- Joins motor, gear pump, tank and valves of a hydraulic station that two people carry (40 kg at most), and leads the oil between them.
- Datum: shaft axis; x to the rear, y up, in mm.
- Motor end: spigot 70 x 2.5, four M6 on a 100 square.
- Tank end: tank bore 119, four M6 on the same square. Inside it the pump, with a 32 register, M6 at (-8.75, 23) and (34.25, -23), outlet at (12.75, 23).
- Between them turns a coupling, 30 across and 45.4 long. Oil that passes the pump's shaft seal must not reach the motor.
- Valves and foot meet the block 65 from the axis. Front: regulator, inlet y 23, outlet y 40, four M5, 36 apart, at y 13 and 41. Rear: size 08 safety cartridge, y 23. Top: ISO 4401-03 face, P and T, middle at x 12.75. Below: two M10 at x ±41.
- 3.4 L/min at 90 bar; returns go to the tank.
- 1,200 a year.

One block replaces the piping between pump, three valves and tank, and also aligns the motor with the pump.

It is milled from 6061-T6, 130 mm square and 48 mm thick. Solid, that square weighs 2.2 kg; in cast iron it would be 5.8 kg, too much in a carried unit.

- **Alignment:** the motor's 70 mm recess and the 32 mm bore that centres the pump are cut in one set-up. The bore leaves 1 mm round the coupling.
- **Pressure:** a straight gallery at y 23 joins regulator and safety cartridge. The drilling from the pump's outlet crosses it and ends under port P. Beside the coupling bore 2.75 mm of wall remains, stressed at about 14 MPa (9 MPa x 4.25 / 2.75).
- **Returns:** a second gallery lies 17 mm higher, with 10 mm of metal between the two.
- **Tank:** a 118.7 mm spigot, 10 mm high, carries an O-ring that seals in the tank's bore, so the tank's screws need not press a gasket.
- **Weep hole:** 5 mm, downward from the coupling bore, it lets seal leakage out before it reaches the motor.

CAD program (CadQuery, mm):

```python
"""Centre block. Motor on -z, pump and tank on +z, regulator on -x, safety valve on +x, NG6 subplate on +y."""

import math
import cadquery as cq

X, Y, Z = cq.Vector(1, 0, 0), cq.Vector(0, 1, 0), cq.Vector(0, 0, 1)
BOTH = (-1, 1)
M5 = (5, 0.8)
M6 = (6, 1)
M10 = (10, 1.5)
M14F = (14, 1.5)
UNF34 = (19.05, 1.588)
PLUG_DEPTH = 13
POINT = 0.3  # length of a 118 degree drill's point, in diameters
PACK_Z = 100
BLOCK, BLOCK_T, BLOCK_CORNER = 130, 48, 2
EDGE, FACE = BLOCK / 2, BLOCK_T / 2
FLANGE_SQUARE = 100
FLANGE_BOLTS = [(a * FLANGE_SQUARE / 2, b * FLANGE_SQUARE / 2) for a in BOTH for b in BOTH]
FOOT_BOLT = 41
MOTOR_SPIGOT = 70
MOTOR_RECESS = 3
TANK_BORE = 119
SPIGOT_D, SPIGOT_H, SPIGOT_LEAD = TANK_BORE - 0.3, 10, 1
TANK_RING_Z, TANK_GROOVE_W, TANK_GROOVE_R = 5, 4, SPIGOT_D / 2 - 2.2
COUPLING_BORE = 32
PRESSURE_UP, RETURN_UP = 23, 40  # galleries above the shaft
SPARE_PORT, SAFETY_DRAIN = -33, 46.5
CAVITY_SEAT_D, CAVITY_SEAT_H, CAVITY_SEAT_ANGLE, CAVITY_EDGE = 20.6, 2.5, 15, 0.2  # ISO 11926 mouth for 3/4-16 UNF
CAVITY_D = 17.5
CAVITY_STEP = 21
CAVITY_NOSE = 12.7
MODULE = 1.5
TEETH = 17
CENTRES = MODULE * TEETH
MESH = CENTRES / 2
PUMP_Z = FACE + SPIGOT_H
PUMP_BOLTS = [(MESH + s * 21.5, -s * 23) for s in BOTH]
OUTLET = (MESH, PRESSURE_UP)
RETURNS = [(-28, RETURN_UP), (MESH, RETURN_UP)]
RETURN_D = 8
RETURN_SUNK = 10
REG_Z = 105
REG_SCREWS = [(s * 18, z) for s in BOTH for z in (8, 36)]
NG6 = {"P": (-10.4, 0), "T": (10.4, 0), "A": (0, 8.8), "B": (0, -8.7)}
NG6_SCREWS = [(15.5, 21.5), (16.25, -19), (-16.25, -19), (-15.5, 21.5)]
PORT_D = 5


def section(*points):
    """A closed outline of (r, z), revolved about Z."""
    return cq.Workplane("XZ").polyline(points).close().revolve(360, (0, 0, 0), (0, 1, 0))


def at(mouths, way, tool):
    """The tool at each mouth, with its z along way."""
    return [tool.val().moved(cq.Location(cq.Plane(mouth, normal=way))) for mouth in mouths]


def on_face(points, z):
    return [(x, y, z) for x, y in points]


def drilled(mouths, way, d, depth):
    """A blind hole that ends in the drill's point."""
    return at(mouths, way, section((0, 0), (d / 2, 0), (d / 2, depth), (0, depth + POINT * d)))


def sunk(mouths, way, d, depth):
    """With a flat floor."""
    return at(mouths, way, section((0, 0), (d / 2, 0), (d / 2, depth), (0, depth)))


def bored(mouths, way, d, depth):
    """An H7 seat with a flat floor."""
    return at(mouths, way, section((0, 0), (d / 2 + 0.4, 0), (d / 2, 0.4), (d / 2, depth), (0, depth)))


def chamfered(mouths, way, d):
    """The lead-in at the far end of a through hole."""
    return at(mouths, way, section((0, 0), (d / 2 + 0.4, 0), (d / 2 - 0.4, 0.8), (0, 0.8)))


def core(thread):
    """The diameter of the tapping drill."""
    return round(thread[0] - thread[1], 1)


def tapped(mouths, way, thread, depth, past=None):
    """depth is that of the full diameter; the core hole runs on by past."""
    d, pitch = thread
    r, end = core(thread) / 2, depth + (2.5 * pitch if past is None else past)
    return at(mouths, way, section((0, 0), (d / 2, 0), (d / 2, depth), (r, depth), (r, end), (0, end + POINT * 2 * r)))


CAVITY = [(EDGE, PRESSURE_UP, 0)]
CAVITY_TAPER = math.tan(math.radians(CAVITY_SEAT_ANGLE))
CAVITY_CONE = [(CAVITY_SEAT_D / 2 - CAVITY_TAPER * depth, depth) for depth in (CAVITY_EDGE / (1 - CAVITY_TAPER), CAVITY_SEAT_H)]
BLOCK_HOLES = [
    # motor recess and coupling bore
    bored([(0, 0, -FACE)], Z, MOTOR_SPIGOT, MOTOR_RECESS),
    sunk([(0, 0, MOTOR_RECESS - FACE)], Z, COUPLING_BORE, FACE + PUMP_Z - MOTOR_RECESS + 0.5),
    chamfered([(0, 0, PUMP_Z)], -Z, COUPLING_BORE),
    # weep hole of the shaft seal
    drilled([(0, -EDGE, -16.5)], Y, 5, EDGE - COUPLING_BORE / 2 + 0.5),
    # flange screws, foot screws, pump bolts, regulator bolts, valve bolts
    *[tapped(on_face(FLANGE_BOLTS, s * FACE), Z * -s, M6, 14) for s in BOTH],
    tapped([(s * FOOT_BOLT, -EDGE, 0) for s in BOTH], Y, M10, 19),
    tapped(on_face(PUMP_BOLTS, PUMP_Z), -Z, M6, 14),
    tapped([(-EDGE, REG_Z + y - PACK_Z, z) for z, y in REG_SCREWS], X, M5, 9),
    tapped([(MESH + x, EDGE, z) for z, x in NG6_SCREWS], -Y, M5, 12),
    # pressure: from the pump to the regulator, the safety valve and port P
    drilled([(*OUTLET, PUMP_Z)], -Z, 6, PUMP_Z - NG6["P"][0] + 3),
    *[drilled([(s * EDGE, PRESSURE_UP, 0)], X * -s, d, EDGE + 1) for s, d in ((-1, 7), (1, 8.5))],
    drilled([(MESH, EDGE, NG6["P"][0])], -Y, PORT_D, EDGE - PRESSURE_UP),
    # size 08 cartridge cavity, 3/4-16 UNF, and its way to the tank
    sunk(CAVITY, -X, CAVITY_D, CAVITY_STEP),
    bored([(EDGE - CAVITY_STEP, PRESSURE_UP, 0)], -X, CAVITY_NOSE, 8),
    sunk(CAVITY, -X, UNF34[0], 15.5),
    drilled([(SAFETY_DRAIN, PRESSURE_UP, PUMP_Z)], -Z, 5, PUMP_Z),
    # returns from the regulator and port T
    drilled([(-EDGE, RETURN_UP, 0)], X, 7, EDGE + RETURNS[0][0] + 3),
    drilled([(MESH, EDGE, NG6["T"][0])], -Y, PORT_D, EDGE - RETURN_UP),
    *[drilled([(x, y, PUMP_Z)], -Z, 6, PUMP_Z - end) for (x, y), end in zip(RETURNS, (0, NG6["T"][0] - 2))],
    # seats of the return tubes
    sunk(on_face(RETURNS, PUMP_Z), -Z, RETURN_D + 0.1, RETURN_SUNK),
    # spare return port and its way
    tapped([(SPARE_PORT, EDGE, 0)], -Y, M14F, PLUG_DEPTH, 2.5),
    drilled([(SPARE_PORT, EDGE, 0)], -Y, PORT_D, EDGE - RETURN_UP),
]

r, low, high = SPIGOT_D / 2, *(FACE + TANK_RING_Z + s * TANK_GROOVE_W / 2 for s in BOTH)
spigot = section((0, FACE), (r, FACE), (r, low), (TANK_GROOVE_R, low), (TANK_GROOVE_R, high), (r, high), (r, PUMP_Z - SPIGOT_LEAD), (r - SPIGOT_LEAD, PUMP_Z), (0, PUMP_Z))
part = cq.Workplane("XY").box(BLOCK, BLOCK, BLOCK_T).edges("|Z").chamfer(BLOCK_CORNER).union(spigot)
mouth = section((0, 0), (CAVITY_SEAT_D / 2 + CAVITY_EDGE, 0), *CAVITY_CONE, (0, sum(CAVITY_CONE[1])))  # it leads the O-ring in, and runs into the thread at 45 degrees
for tools in [*BLOCK_HOLES, at(CAVITY, -X, mouth)]:
    for tool in tools:
        part = part.cut(tool)

result = part
```
